Two of these together clamp a spreader under a drone's hopper. Hirers break spreaders, so the clamp comes off often, with one hex key. We want a single drawing for both halves.

Measured from the joint between the two flanges:
- Each flange is 101 mm across and 3 mm thick at the rim. Its back rises inward at 12°.
- The neck above is 92 mm across, polyethylene; the one below is 95 mm, filled nylon.
- The tank's underside is 16 mm above, and a gear hood 8 mm below.

Other features centre and aim the spreader. In a hard landing it pulls with 70 N. The flanges must not be crushed, nor the grip fade over a hot summer. 2,000 a year.

A plastic clamp would creep in the heat, and its threads would not last many refits. I die-cast it in A380 and paint it.

The half ring has a groove with 12° sides that wedges the flanges together. Its bores clear both necks by 0.6 mm, and the halves stay 3 mm apart, so the pull goes into the flanges alone. It runs from 7 mm below the joint to 14 mm above, inside the room given.

Each half has one clear and one M4 threaded lug, 58 mm from the centre, so two like halves face each other. The M4 x 16 screws have a nylon patch, so that they do not shake loose. At 0.4 N·m beyond the patch's drag a screw pulls 0.4 / (0.2 × 0.004) = 500 N. The wedge turns that into roughly 3.6 kN along the axis: plenty against 70 N, yet only 3 to 5 MPa on the plastic. How far the polyethylene flange relaxes in the heat is to be tested. Nothing in the collar limits the squeeze, though: a plain hex key easily gives 2 N·m, five times as much, and some 15 MPa can crush the polyethylene on a hot day. So the screws have a pin in their sockets, which keeps plain keys out, and each machine goes to hirers with a 3 mm hex key that has a hole for the pin and slips at 0.4 N·m, the patch's drag included. It slips only in tightening, so that a stuck screw still comes out. Its blade is at least 80 mm long, since the spreader's cable gland and lid leave no room for a handle close to one of the screws. The drag fades with refits, so the 500 N is what a worn patch gives, and the most. A new patch may drag with 0.3 N·m at most, to be measured on these screws: the 0.1 N·m left pulls 0.1 / (0.2 × 0.004) = 125 N, or 0.9 kN along the axis, still plenty against 70 N. A screw that the fingers can turn right in has lost its patch and is changed. The upper skirt has two slots, 28 x 4 mm. The screw holes are drilled after casting.

CAD program (FreeCAD, mm):

```python
"""Collar half."""

import math
import FreeCAD as App
import Part
from FreeCAD import Vector

CLEAR = {3: 3.4, 4: 4.5}
OUTLET_D = 92
FLANGE_D = 101
FLANGE_T = 3
FLANGE_TAPER = 12
JOINT_Z = 112
BAND_D, BAND_FROM, BAND_TO, BAND_GAP, BAND_TAKE_UP = 107, 105, 126, 1.5, 0.6
BAND_LUG_X, BAND_LUG_W, BAND_LUG_Y = 58, 9, 8  # die-cast, so that it does not creep and its threads bear many refits; its screws have a nylon patch that drags with 0.3 N m at most, and pinned sockets for a key that slips at 0.4 N m
BAND_SLOT_X, BAND_SLOT = 19, (28, 4)  # sight slots
HOUSING_D = 95


def tan(degrees):
    return math.tan(math.radians(degrees))


def profile(points):
    """A closed outline to revolve: (radius, z) on XZ."""
    points = [Vector(x, 0, z) for x, z in points]
    return Part.Face(Part.makePolygon(points + points[:1]))


def bore(at, along, d, depth):
    return Part.makeCylinder(d / 2, depth, Vector(*at), Vector(*along))


def outline(centres, r, y):
    """Equal arcs about two or four centres (x, z), joined by lines: a slot or a rounded rectangle."""
    sweep = 360 / len(centres)
    arcs = []
    for i, (x, z) in enumerate(centres):
        angles = [math.radians(90 + (i - 1 + t) * sweep) for t in (0, 0.5, 1)]
        arcs.append([Vector(x + r * math.cos(a), y, z + r * math.sin(a)) for a in angles])
    edges = []
    for arc, following in zip(arcs, arcs[1:] + arcs[:1]):
        edges.append(Part.Arc(*arc).toShape())
        edges.append(Part.LineSegment(arc[2], following[0]).toShape())
    return Part.Wire(edges)


def drafted(centres, r, y0, y1, draft):
    """An outline of lines and arcs at y0, narrowing toward y1."""
    inset = abs(y1 - y0) * tan(draft)
    return Part.makeLoft([outline(centres, r, y0), outline(centres, r - inset, y1)], True, True)


def flange_height(d):
    """The flanges of outlet and housing thicken inward, so that the collar wedges them together."""
    return FLANGE_T + (FLANGE_D - d) / 2 * tan(FLANGE_TAPER)


BAND_BORES = (HOUSING_D / 2 + BAND_TAKE_UP, OUTLET_D / 2 + BAND_TAKE_UP)


def collar_casting():
    """Two like halves wedge the flanges of outlet and housing together, and touch nothing but their flanks. It bulges toward +y; z = 0 is the flanges' joint."""
    low, high, r, groove = BAND_FROM - JOINT_Z, BAND_TO - JOINT_Z, BAND_D / 2, FLANGE_D / 2 + 0.8
    lower, upper = BAND_BORES
    half = profile([(lower, low), (lower + 2.4, low + 0.5), (r, -FLANGE_T - 2), (r, FLANGE_T + 2), (upper + 2.6, FLANGE_T + 3), (upper + 2.6, high - 0.7),
                    (upper, high), (upper, flange_height(2 * upper)), (groove, flange_height(2 * groove)), (groove, -flange_height(2 * groove)),
                    (lower, -flange_height(2 * lower))]).revolve(Vector(0, 0, 0), Vector(0, 0, 1), 180)
    half = half.common(Part.makeBox(2 * r + 2, r + 1, high - low + 2, Vector(-r - 1, BAND_GAP, low - 1)))
    lugs, slots = [], []
    for s in (-1, 1):
        x, corner = s * (BAND_LUG_X - 1), 2
        a, b = (BAND_LUG_W + 2) / 2 - corner, BAND_LUG_W / 2 - corner
        lugs.append(drafted([(x + a, b), (x - a, b), (x - a, -b), (x + a, -b)], corner, BAND_GAP, BAND_LUG_Y, 2))
        length, width = BAND_SLOT
        x, z, a = s * BAND_SLOT_X, FLANGE_T + 6.4, (length - width) / 2
        slots.append(drafted([(x + a, z), (x - a, z)], width / 2, upper + 3, r / 2, 2))
    return half.multiFuse(lugs).removeSplitter().cut(slots)


half = collar_casting()
half = half.cut([bore((s * BAND_LUG_X, 0, 0), (0, 1, 0), d, BAND_LUG_Y) for s, d in ((1, CLEAR[4]), (-1, 4))])

result = half.removeSplitter()
Part.show(result)
```
